The rearmost strip of a folding chair's seat surface.

- Rests on two side rails with inner faces 272 mm and outer faces 376 mm apart; it is glued to them.
- Datum: the rails' rear ends, on the seat's centre line.
- Screws: 4 mm, countersunk, with 8 mm heads, 18.2 mm ahead of the datum and 160 mm either side of centre. The heads must sit 2 mm below the surface.
- The next slat starts 37 mm ahead of the datum. The slats may swell in damp stores and must not push on each other.
- The uprights' inner faces, 386 mm apart, pass its ends as the seat folds.
- A hand lifts the seat by this edge.
- Worst load: 1,000 N from a knee in the middle.
- Yearly need: 20,000.

A knee in mid-span is the hard case. The slat is oak, 35.8 mm wide and 9 mm thick. With its ends fixed by glue and screws, the stress is 1,000 × 272 / 8 / 483 mm³ = 70 MPa, against about 95 at break. The rounded rear edges add less than 1 MPa. That margin is small and depends on the glue.

The width leaves a 1.2 mm gap to the next slat for swelling. From 8% moisture in the workshop to 16% in a damp store, flat-sawn oak swells by about 2.8%, which is 1.1 mm over the 39.8 mm of wood between the two slats' screws. With a gap of only 0.6 mm they would push on each other. The length of 376 mm matches the rails and clears the uprights by 5 mm at each end.

Because a hand lifts here, the two rear corners are rounded to 6 mm and the outer top edges to 1.5 mm. The edge beside the next slat stays square. The lower rear edge, which the fingers pull on, would be sharp if left square, so it is rounded to 1.5 mm too, between the rails. Over the rails it stays square, which keeps the glued joint closed.

The strip is planed, its ends and the rounding between the rails are routed, and the screw holes are drilled and countersunk 28 mm from the ends, which keeps them from splitting. The countersinks are 9.6 mm across and start 1.2 mm down, so the heads sink fully.

The part in OpenSCAD (millimetres):

```openscad
// Rear slat. Origin midway between the screws on its top face, 18.2 mm ahead of the rails' rear ends; x runs forward, z up.

$fn = 96;

WIDTH = 430;
LEG_T = 22;
SEAT_REAR = -274;
SEAT_FRONT = 74;
SEAT_CORNER_R = 6;
SEAT_EDGE_R = 1.5;
SLATS = 8;
SLAT_PITCH = 45;
SLAT_GAP = 1.2;  // leaves room to swell
SLAT_T = 9;
CROSS_RAIL_W = 41;
RAIL_INSIDE = 136;
SCREW_X = 18.2;  // from the rear edge
SCREW_Y_REAR = 160;
SINK_D = 9.6;
SINK_DEPTH = 2;  // of the screw heads
GUIDE_PLAY = 1;
GUIDE_T = 4;
SCREW_HEAD_D = 8;
SCREW_HOLE = 4.2;
UPRIGHT_INSIDE = WIDTH / 2 - LEG_T;
SEAT_WIDE = UPRIGHT_INSIDE - GUIDE_T - GUIDE_PLAY;
REAR_SEAM = SEAT_FRONT - CROSS_RAIL_W - (SLATS - 2) * SLAT_PITCH;
SLAT_W = REAR_SEAM - SLAT_GAP - SEAT_REAR;
SLAT_SCREWS = [[0, -SCREW_Y_REAR], [0, SCREW_Y_REAR]];
COUNTERBORE = SINK_DEPTH - (SINK_D - SCREW_HEAD_D) / 2;

eps = 0.01;
ARC_STEP = 3.75;  // degrees per facet of the edge rounding

// Upright round post with its top edge rounded
module corner_post() {
    rotate_extrude()
        polygon(concat(
            [[0, 0], [SEAT_CORNER_R, 0]],
            [for (a = [0 : ARC_STEP : 90])
                [SEAT_CORNER_R - SEAT_EDGE_R * (1 - cos(a)),
                 SLAT_T - SEAT_EDGE_R * (1 - sin(a))]],
            [[0, SLAT_T]]
        ));
}

// The front posts stand beyond the front face, which is cut square
module strip() {
    translate([-SCREW_X, 0, -SLAT_T])
        intersection() {
            hull()
                for (x = [SEAT_CORNER_R, SLAT_W + SEAT_CORNER_R], side = [-1, 1])
                    translate([x, side * (SEAT_WIDE - SEAT_CORNER_R), 0])
                        corner_post();
            translate([-1, -SEAT_WIDE - 1, -1])
                cube([SLAT_W + 1, 2 * SEAT_WIDE + 2, SLAT_T + 2]);
        }
}

// What the rounding for the fingers takes off the lower rear edge, between the rails
module finger_edge() {
    translate([-SCREW_X, RAIL_INSIDE, -SLAT_T])
        rotate([90, 0, 0])
            linear_extrude(height = 2 * RAIL_INSIDE)
                polygon(concat(
                    [[-eps, -eps], [SEAT_EDGE_R, -eps]],
                    [for (a = [0 : ARC_STEP : 90])
                        [SEAT_EDGE_R * (1 - sin(a)), SEAT_EDGE_R * (1 - cos(a))]],
                    [[-eps, SEAT_EDGE_R]]
                ));
}

// Screw hole, with the head sunk below the top
module screw_hole() {
    rotate_extrude()
        polygon([
            [0, -SLAT_T - eps],
            [SCREW_HOLE / 2, -SLAT_T - eps],
            [SCREW_HOLE / 2, -COUNTERBORE - (SINK_D - SCREW_HOLE) / 2],
            [SINK_D / 2, -COUNTERBORE],
            [SINK_D / 2, eps],
            [0, eps]
        ]);
}

difference() {
    strip();
    finger_edge();
    for (p = SLAT_SCREWS)
        translate(p)
            screw_hole();
}
```
